Design the piece between a swivel and a bought forged hook, on a hoist for 200 kg. Zero is the underside of the swivel's sleeve.

**Above zero:** a 12 mm hole through a 6 mm floor, then a thrust bearing with a 12 mm bore up to 15 mm, then an M12 castle nut up to 30 mm. A 3 x 16 spring pin locks the nut at 27 mm. The rod that carries the swivel ends at 32 mm, and the stem must stay clear of it.

**Below zero:** the hook's eye is 26 mm outside, 12 mm inside and 10 mm thick. It hangs on a separate 8 mm pin whose axis lies 25 mm down. The hook must swing freely. The pin has a groove for a 2 mm spring pin, centred 10 mm from the swivel's axis and 4 mm from the load pin's own axis, which must keep it from creeping out.

The pull is 2.0 kN, and 9.5 kN at the motor's peak. It turns all round under load and gets knocked about. 600 a year.

One piece from stem to fork leaves no joint under the load. It is turned from 42CrMo4 and then slotted.

The stem is 11.95 mm across and ends at 31 mm, with an M12 thread over its last 19 mm. This thread is the weakest section: 9,500 / 84.3 = 113 MPa at peak. The hole for the nut's pin lies above the part of the nut that carries, so it costs no strength.

The body is 28 mm across and starts 0.5 mm below the sleeve, so it turns without rubbing. Where the stem meets the body, knocks from the side could start a crack in a sharp inside corner, so the corner has a radius of 0.5 mm; the gap under the sleeve is just high enough for it. A slot 11 mm wide gives the 10 mm eye its play and runs 14 mm above the pin's axis, which clears the eye's top by about 3 mm. Either side of the pin's reamed 8 mm hole, the cheeks together keep about 184 mm²: 52 MPa.

The lock pin crosses one cheek on the upper side of the load pin, where nothing presses. Its drill would wander on the round body, so it starts on a 4 mm spot face. The lower edge is rounded by 4 mm.

The model, in CadQuery:

```python
"""Hook fork. The underside of the swivel's sleeve, the brief's zero, lies at z = -190 here."""

import cadquery as cq

RUNNING = 0.05
ROD_D = 12 - RUNNING
LOCK_SPOT = (4, 4.5)  # diameter, depth of the spot face that a lock pin's drill starts on
SLEEVE_Z = (-190, -144)
FORK_D = 28
FORK_END = -226
FORK_SLOT = (11, -201)
STEM_END = -159
END_R = 4
FOOT_R = 0.5  # the radius at the stem's foot stays within the gap under the sleeve
FORK_TOP = SLEEVE_Z[0] - 0.5
FORK_PIN_D, FORK_PIN_Z = 8, -215
FORK_LOCK_D, FORK_LOCK_Y = 2, 10
FORK_COTTER_D, FORK_COTTER_Z = 3, -163

# turned piece
body = (
    cq.Workplane("XZ")
    .moveTo(0, FORK_END)
    .lineTo(FORK_D / 2 - END_R, FORK_END)
    .tangentArcPoint((FORK_D / 2, FORK_END + END_R), relative=False)
    .lineTo(FORK_D / 2, FORK_TOP - 0.5)
    .lineTo((FORK_D - 1) / 2, FORK_TOP)
    .lineTo(ROD_D / 2 + FOOT_R, FORK_TOP)
    .tangentArcPoint((ROD_D / 2, FORK_TOP + FOOT_R), relative=False)
    .lineTo(ROD_D / 2, STEM_END - 1)
    .lineTo(ROD_D / 2 - 1, STEM_END)
    .lineTo(0, STEM_END)
    .close()
    .revolve(360, (0, 0, 0), (0, 1, 0))
)

slot = (
    cq.Workplane("XY", origin=(0, 0, FORK_END))
    .rect(2 * FORK_D, FORK_SLOT[0])
    .extrude(FORK_SLOT[1] - FORK_END)
)

# cross holes
pin = (
    cq.Workplane("XZ", origin=(0, FORK_D / 2, FORK_PIN_Z))
    .circle(FORK_PIN_D / 2)
    .extrude(FORK_D)
)
lock_plane = cq.Workplane("YZ", origin=(12, FORK_LOCK_Y, FORK_PIN_Z + FORK_PIN_D / 2))
lock = lock_plane.circle(FORK_LOCK_D / 2).extrude(-24)
lock_spot = lock_plane.circle(LOCK_SPOT[0] / 2).extrude(-LOCK_SPOT[1])
cotter = (
    cq.Workplane("YZ", origin=(6, 0, FORK_COTTER_Z))
    .circle(FORK_COTTER_D / 2)
    .extrude(-12)
)

result = body.cut(slot).cut(pin).cut(lock).cut(lock_spot).cut(cotter)
```
